This mast holds a satellite receiver, 50 mm across, 13 mm tall and 32 g, level above the left wing of a drone's plastic hull. Take the mast's vertical axis and the lower edge of its round cap as datum. The hull's curved top lies about 72 mm below and has a 16 mm hole on the axis for the receiver's 3 mm lead. The cap is 81.8 mm across inside, with a straight skirt 10 mm high. Four 2.2 mm tapping screws, 6.5 mm long, enter it radially 3 mm up, at 30°, 120°, 210° and 300° from forward. Rain must reach neither receiver nor hull, and any water that gets in must find its way out. The mast bears only its own weight, the receiver and the cap. 150 are needed a year.

A saddle that follows a curved hull, a hollow stem and a grooved dish would need a complicated tool. For 150 a year I print it in PA12, then fill and paint it.

The 33 mm foot is cut to the hull's surface with 0.1 mm for glue, and a 15.6 mm spigot centres it in the hole. The stem is 28 mm across with a 1.6 mm wall. At its base an 11 mm bore takes a grommet round the lead; a 2 mm hole just above drains aft.

The dish's rim is 81.4 mm across and slips into the cap. Its groove sits 7 mm up, above the screws, and leaves 2 mm for a 3 mm sponge cord, a squeeze of one third. The screw holes end blind in small bosses, so they open no path inward. Four pads lift the receiver 1 mm off the floor, and stray water runs under it into the stem.

The model, in build123d:

```python
"""Left mast."""

import functools
import math
from build123d import *

ARMS = (30, 90, 150, 210, 270, 330)  # the hull's six arm stubs, in degrees from forward
ARM_Z = 502
FLOOR_Z = 348
BOND = 0.1  # glue line
STUB_D = 48
STUB_ROOT = 180
STUB_END = 311
STUB_BLEND = 8
LINES = [
    (366, 505, (2, 504.5), (3, 504), (4, 503.5), (4, 1), (4, 500.5), (3, 500), 499, 0),
    (366, 516, (8, 515), (15, 513), (18, 509), (19, 5), (18, 494), (12, 487), 485, 0),
    (341, 531, (16, 527), (38, 521), (46, 513), (48, 7), (46, 487), (28, 463), 455, 0),
    (300, 550, (26, 541), (70, 532), (82, 519), (85, 9), (82, 480), (44, 428), 412, 0),
    (252, 570, (34, 555), (101, 545), (115, 525), (118, 12), (115, 474), (58, 380), 364, 0),
    (202, 584, (40, 565), (123, 556), (137, 529), (156, 16), (134, 468), (74, 352), FLOOR_Z, 0),
    (145, 590, (44, 571), (137, 565), (150, 532), (190, 19), (146, 462), (102, FLOOR_Z), FLOOR_Z, 0),
    (85, 593, (46, 573), (142, 570), (155, 535), (226, 20), (150, 458), (118, FLOOR_Z), FLOOR_Z, 0),
    (38, 595, (46, 574), (144, 572), (156, 536), (264, 25), (151, 456), (121, FLOOR_Z), FLOOR_Z, 0),
    (2, 595, (46, 574), (144, 572), (156, 536), (280, 28), (151, 456), (121, FLOOR_Z), FLOOR_Z, 0),
    (-30, 594, (46, 573), (144, 571), (156, 536), (262, 25), (151, 456), (120, FLOOR_Z), FLOOR_Z, 0),
    (-46, 593, (46, 572), (144, 570), (155, 535), (192, 18), (150, 458), (119, FLOOR_Z), FLOOR_Z, 0),
    (-78, 590, (46, 568), (142, 568), (153, 533), (158, 15), (148, 462), (116, FLOOR_Z), FLOOR_Z, 0),
    (-135, 579, (46, 556), (131, 561), (145, 530), (146, 13), (141, 468), (102, FLOOR_Z), FLOOR_Z, 0),
    (-190, 567, (46, 541), (116, 552), (131, 526), (132, 12), (127, 474), (76, 362), FLOOR_Z, 0),
    (-235, 553, (44, 522), (98, 539), (113, 521), (114, 10), (109, 480), (62, 425), 410, 8),
    (-268, 538, (36, 514), (76, 526), (87, 515), (90, 9), (86, 487), (52, 468), 460, 14),
    (-293, 521, (18, 515), (36, 514), (42, 510), (44, 6), (42, 493), (28, 487), 485, 0),
    (-293, 505, (2, 504.5), (3, 504), (4, 503.5), (4, 1), (4, 500.5), (3, 500), 499, 0),
]
LOBE_SHARE = (0, 0, -0.3, 0.5, 0.9, 1, 1, 1, 1, 1, 1, 0.9, 0.5, 0.2, 0, 0)
KEEL = len(LOBE_SHARE) - 1
MAST_Y, MAST_FOOT_D, MAST_FOOT_Z, MAST_D, MAST_H, MAST_BLEND, MAST_SEAM = 250, 33, 533, 28, 68, 2.4, 0.8
MAST_HOLE = 16
MAST_BORE = 11
MAST_SPIGOT = 10
SKIN = 1.6
SLIP = 0.2
CAP_D = 85
CAP_SCREW_Z = 3
CAP_SCREWS = (30, 120, 210, 300)
DISH_T, DISH_RIM, RIM_T, PAD_R, PAD_D, PAD_H = 2, 10, 3.2, 19, 9, 1  # the receiver stands on four pads, so the dish drains into the stem
CAP_SEAL_Z = 7
CAP_GROOVE_W = 3.6
CAP_GROOVE_DEPTH = 1.8
CAP_PILOT_D, CAP_PILOT_L, CAP_BOSS = 1.7, 8, 5  # the screw holes are blind
WEEP_D = 2
UP = (Align.CENTER, Align.CENTER, Align.MIN)
DOWN = (Align.CENTER, Align.CENTER, Align.MAX)


def mix(a, b, share):
    return a + (b - a) * share


def turned(profile):
    """A solid of revolution about z from (radius, z) corners."""
    with BuildPart() as part:
        with BuildSketch(Plane.XZ):
            Polygon(*profile, align=None)
        revolve(axis=Axis.Z)
    return part.part


def radial(angle, radius, z):
    """A place on a round face about z, its own z pointing outward."""
    return Rot(0, 0, angle) * Pos(radius, 0, z) * Rot(0, 90, 0)


def on_arm(angle, radius):
    return radial(angle, radius, ARM_Z)


def station(row):
    """The control points round one station of the lines, from the ridge over the left side."""
    x, ridge, valley, shoulder, above, (edge, half), below, bilge, keel, lobe = row
    points = [
        (0, ridge), (0.3 * valley[0], mix(ridge, valley[1], 0.2)), valley,
        (mix(valley[0], shoulder[0], 0.7), mix(valley[1], shoulder[1], 0.7) + 0.02 * shoulder[0]), shoulder, above,
        (max(edge - 35, mix(above[0], edge, 0.6)), mix(above[1], ARM_Z + half, 0.6)),
        (edge, ARM_Z + 0.85 * half), (edge, ARM_Z), (edge, ARM_Z - 0.85 * half),
        (max(edge - 35, mix(below[0], edge, 0.6)), mix(below[1], ARM_Z - half, 0.6)), below,
        (mix(below[0], bilge[0], 0.72), mix(below[1], bilge[1], 0.75)), (0.94 * bilge[0], bilge[1]), (0.5 * bilge[0], keel), (0, keel),
    ]
    left = [(x - lobe * share, y, z) for (y, z), share in zip(points, LOBE_SHARE)]
    return left + [(x, -y, z) for x, y, z in left[-2:0:-1]]


@functools.cache
def control_net():
    net = [station(row) for row in LINES]
    beyond = lambda end, inner: [tuple(2 * a - b for a, b in zip(p, q)) for p, q in zip(end, inner)]
    return [beyond(net[0], net[1]), *net, beyond(net[-1], net[-2])]


def fair(u, v):
    """The faired hull at station u and girth v (0 on the ridge): a cubic B-spline of the lines."""
    weights = lambda t: ((1 - t) ** 3 / 6, (3 * t**3 - 6 * t**2 + 4) / 6, (-3 * t**3 + 3 * t**2 + 3 * t + 1) / 6, t**3 / 6)
    net, i, j = control_net(), max(0, min(int(u), len(LINES) - 2)), math.floor(v)
    terms = [(a * b, net[i + m][(j + n - 1) % (2 * KEEL)]) for m, a in enumerate(weights(u - i)) for n, b in enumerate(weights(v - j))]
    return Vector(*(sum(w * p[k] for w, p in terms) for k in range(3)))


def outward(u, v):
    return (fair(u, v + 0.01) - fair(u, v - 0.01)).cross(fair(u + 0.01, v) - fair(u - 0.01, v)).normalized()


def hull_point(u, v, above):
    return fair(u, v) + outward(u, v) * above if above else fair(u, v)


def hull_loft(depth):
    """All that lies inside the faired surface, or inside a surface at that depth under it."""
    last, girth, sections = len(LINES) - 1, [KEEL + k / 2 for k in range(4 * KEEL)], []
    for u in (k / 2 for k in range(2 * last + 1)):
        inset = {0: -depth, last: depth}.get(u)
        points = [hull_point(u, v, -depth) if inset is None else fair(u, v) + Vector(inset, 0, 0) for v in girth]
        sections.append(Wire([Edge.make_spline(points, periodic=True, parameters=list(range(len(points) + 1)))]))
    return Solid.make_loft(sections)


@functools.cache
def hull_body(depth=0):
    """The same with the six stubs."""
    with BuildPart() as body:
        add(hull_loft(depth))
        with Locations(*[on_arm(angle, STUB_ROOT) for angle in ARMS]):
            Cylinder(STUB_D / 2 - depth, STUB_END - STUB_ROOT, align=UP)
        roots = [e for e in body.edges().filter_by(GeomType.BSPLINE) if 100 < e.length < 250 and abs(e.center().Y) > 50]
        fillet(roots, STUB_BLEND + depth)
    return body.part.solid()


def cap_screw_places():
    return [radial(angle, CAP_D / 2, CAP_SCREW_Z) for angle in CAP_SCREWS]


def mast_place(side):
    return Rot(0, 0, 90 - 90 * side) * Pos(0, MAST_Y, MAST_FOOT_Z + MAST_H)


def cap_outline(inset=0):
    with BuildSketch() as outline:
        Circle(CAP_D / 2 - inset)
    return outline.sketch


def dish(outline, screws):
    """The receiver's tray under a cap of that outline: a rim with the seal's groove, blind screw bosses and four pads."""
    rim = SKIN + SLIP
    with BuildPart() as tray:
        extrude(outline(rim), amount=DISH_RIM, dir=(0, 0, 1))
        chamfer(tray.edges().group_by(Axis.Z)[-1], 0.4)
        extrude(Pos(0, 0, DISH_T) * outline(rim + RIM_T), amount=DISH_RIM, dir=(0, 0, 1), mode=Mode.SUBTRACT)
        with BuildSketch(Plane.XY.offset(CAP_SEAL_Z)):
            add(outline())
            add(outline(rim + CAP_GROOVE_DEPTH), mode=Mode.SUBTRACT)
        extrude(amount=CAP_GROOVE_W / 2, both=True, mode=Mode.SUBTRACT)
        with Locations(*screws):
            with Locations((0, 0, 0.5 - rim - RIM_T)):
                Box(CAP_BOSS, CAP_BOSS, CAP_BOSS, align=DOWN)
            Cylinder(CAP_PILOT_D / 2, CAP_PILOT_L, align=DOWN, mode=Mode.SUBTRACT)
        with PolarLocations(PAD_R, 4, 45):
            Cylinder(PAD_D / 2, DISH_T + PAD_H, align=UP)
    return tray.part


MAST_FLOOR = DISH_T - MAST_H
side = 1

foot, stem, spigot, end = MAST_FOOT_D / 2, MAST_D / 2, MAST_HOLE / 2 - SLIP, -MAST_H - MAST_SPIGOT
saddle, tray = mast_place(side).inverse() * Pos(0, 0, BOND) * hull_body(), dish(cap_outline, cap_screw_places())
with BuildPart() as part:
    add(turned([(MAST_BORE / 2, -MAST_H), (foot - MAST_SEAM, -MAST_H), (foot, -MAST_H - MAST_SEAM), (foot, -MAST_H - 15), (MAST_BORE / 2, -MAST_H - 15)]))
    add(saddle, mode=Mode.SUBTRACT)
    add(turned([
        (MAST_BORE / 2, end), (spigot - 0.5, end), (spigot, end + 0.5), (spigot, -MAST_H), (stem - MAST_SEAM, -MAST_H),
        (stem - MAST_SEAM, MAST_SEAM - MAST_H), (stem, MAST_SEAM - MAST_H), (stem, 0), (MAST_BORE / 2, 0),
    ]))
    add(tray)
    with BuildSketch(Plane.XZ):
        with Locations((stem, 0)):
            Rectangle(MAST_BLEND, MAST_BLEND, align=(Align.MIN, Align.MAX))
        with Locations((stem + MAST_BLEND, -MAST_BLEND)):
            Circle(MAST_BLEND, mode=Mode.SUBTRACT)
    revolve(axis=Axis.Z)
    with Locations((0, 0, MAST_FLOOR)):
        Cylinder(stem - SKIN, MAST_H, align=UP, mode=Mode.SUBTRACT)
    with Locations(radial(90 + 90 * side, stem, MAST_FLOOR + WEEP_D / 2 + 0.1)):
        Cylinder(WEEP_D / 2, 4 * SKIN, mode=Mode.SUBTRACT)

result = part.part
```
